We need the box on a pump motor's side where the site supply meets the motor's leads. Take the shaft axis and the box's centre as datums.

It sits on a frame 168.3 mm in diameter, which has M4 threads 28.6 mm either side of centre along the shaft. Seven leads come out of the frame at the centre through a grommet 21 mm across. An earth screw sits on the frame 16 mm below centre and must stay reachable.

Inside goes a five-way terminal block, 22.2 mm wide and 10.5 mm high, with M4 mounting holes 57.15 mm apart; leads pass under it. The supply cable needs a 22 mm entry, clear of the motor's foot, which reaches 82.5 mm sideways from the axis. A flat lid closes the box with 6-32 screws over a 2 mm foam pad.

Nothing may stand more than 150 mm from the axis. Drips fall from above. 2,000 a year.

Die cast aluminium A380 gives the curved underside, four lid bosses and two block pillars in one shot, which a folded box would need several pieces for. The rim is 80 × 66 mm outside and stands 131.9 mm from the axis. Walls are 3 mm just below the lid's rebate and lean at least 1° for the die.

The 4 mm floor follows the frame and has a 44 mm opening round the grommet and earth screw. The pillars hold the block 11 mm above centre, so the lower half of the opening stays clear for a screwdriver. They lift it 98 mm from the axis, and the leads run beneath.

The cable enters from below, where drips cannot run in. Its hole is 114 mm from the axis, so its edge clears the foot by 20 mm.

The floor is bedded on the frame in silicone all round the opening. On a dry joint, drips that run down the frame would have only 10 mm to creep under the floor's upper edge to the opening and the live terminals. Silicone insulates, so toothed washers under the two M4 screws, on bare metal, earth the box to the frame.

A rebate 1.4 mm deep and 1.5 mm wide runs round the mouth and squeezes the foam pad by 30%. Holes are drilled and tapped in a jig after casting.

The model, in CadQuery:

```python
"""Terminal box.

Z = 0 is the shaft's axis, and Z points sideways to the lid. X runs along the shaft, and Y is up in use.
"""

import cadquery as cq

IN = 25.4
FRAME_D = 6.625 * IN
SHIELD_L = 26
FRAME_AT = -250
FRAME_L = -SHIELD_L - FRAME_AT
SHEET = 1.5
BOX_L, BOX_H, BOX_R, BOX_OUT = 80, 66, 4.5, 5.25 * IN
BOX_RIM = BOX_OUT - SHEET
SKIN, BOX_WALL, FOOTING = 2.5, 3, 4  # the mouth's corner radius, the walls, and the floor that is screwed to the frame
DRAFT = 1  # degrees that the walls lean for the die
GASKET_SEAT = 1.5
GASKET_SUNK = 1.4
WAYS = 5
BLOCK_PITCH = 3 / 8 * IN
BLOCK_Y, BLOCK_Z, BLOCK_SPAN, PILLAR_D = 11, 98, (WAYS + 1) * BLOCK_PITCH, 8
CONDUIT_D = 22
CONDUIT_Z = 114
LEADS_D = 44
M4 = 4
M4_PITCH = 0.7
M4_HOLE_D = 4.5
M4_TAPPED = 10
LID_SCREW_D = 3.5
LID_SCREW_PITCH = IN / 32
LID_SCREW_L = 8


def corners(w, h):
    return [(w / 2, h / 2), (w / 2, -h / 2), (-w / 2, -h / 2), (-w / 2, h / 2)]


LID_SCREWS = corners(BOX_L - 2 * BOX_R, BOX_H - 2 * BOX_R)
BOX_FEET = [(x, 0) for x in (-BLOCK_SPAN / 2, BLOCK_SPAN / 2)]
BLOCK_FEET = [(x, BLOCK_Y) for x in (-BLOCK_SPAN / 2, BLOCK_SPAN / 2)]
CONDUIT = cq.Location((0, -BOX_H / 2, BOX_RIM), (90 + DRAFT, 0, 0)) * cq.Location(
    (0, CONDUIT_Z - BOX_RIM, 0)
)


def level(z):
    """A workplane at height z."""
    return cq.Workplane("XY", origin=(0, 0, z))


def facing_down(z):
    """A workplane at height z that looks towards the frame."""
    return cq.Workplane(cq.Plane((0, 0, z), (1, 0, 0), (0, 0, -1)))


def tapped_holes(part, points, z, d, pitch, depth):
    part = part.copyWorkplane(level(z)).pushPoints(points).hole(d, depth)
    return (
        part.copyWorkplane(level(z))
        .pushPoints(points)
        .hole(round(d - pitch, 1), depth + 2 * pitch)
    )


def barrel(over=0.0):
    """The frame's outside, which the box is bedded on in silicone."""
    return cq.Workplane("YZ").cylinder(FRAME_L, FRAME_D / 2 + over)


def box_mouth(over=0.0):
    """The terminal box's opening between its corner bosses."""
    wall, boss = BOX_WALL - over, 2 * BOX_R - over
    return (
        cq.Sketch()
        .rect(BOX_L - 2 * wall, BOX_H - 2 * boss)
        .rect(BOX_L - 2 * boss, BOX_H - 2 * wall)
        .clean()
        .vertices()
        .fillet(SKIN)
        .reset()
    )


def box_room():
    """The inside of the terminal box, round its corner bosses and two pillars."""
    pillar = cq.Solid.makeCone(PILLAR_D / 2 + 1, PILLAR_D / 2, 2 * PILLAR_D)
    pillars = (
        level(BLOCK_Z - 2 * PILLAR_D)
        .pushPoints(BLOCK_FEET)
        .eachpoint(lambda loc: pillar.moved(loc), True)
    )
    return (
        facing_down(BOX_RIM)
        .placeSketch(box_mouth())
        .extrude(BOX_RIM / 2, taper=1.4 * DRAFT)
        .cut(barrel(FOOTING))
        .cut(pillars)
        .faces("%CYLINDER")
        .edges()
        .fillet(1)
    )


def box_casting():
    outline = cq.Sketch().rect(BOX_L, BOX_H).vertices().fillet(BOX_R).reset()
    seat = level(BOX_RIM).placeSketch(box_mouth(GASKET_SEAT)).extrude(-GASKET_SUNK)
    leads = (
        facing_down(FRAME_D / 2 + FOOTING + 1)
        .circle(LEADS_D / 2)
        .extrude(3 * FOOTING, taper=-2 * DRAFT)
    )
    return (
        facing_down(BOX_RIM)
        .placeSketch(outline)
        .extrude(BOX_RIM / 2, taper=DRAFT)
        .cut(box_room())
        .cut(barrel())
        .cut(seat)
        .cut(leads)
    )


box = box_casting()
box = box.copyWorkplane(level(BOX_RIM)).pushPoints(BOX_FEET).hole(M4_HOLE_D)
box = box.cut(cq.Workplane(cq.Plane(CONDUIT)).circle(CONDUIT_D / 2).extrude(-2 * BOX_WALL))
box = tapped_holes(box, BLOCK_FEET, BLOCK_Z, M4, M4_PITCH, M4_TAPPED)
box = tapped_holes(box, LID_SCREWS, BOX_RIM, LID_SCREW_D, LID_SCREW_PITCH, LID_SCREW_L)

result = box
```
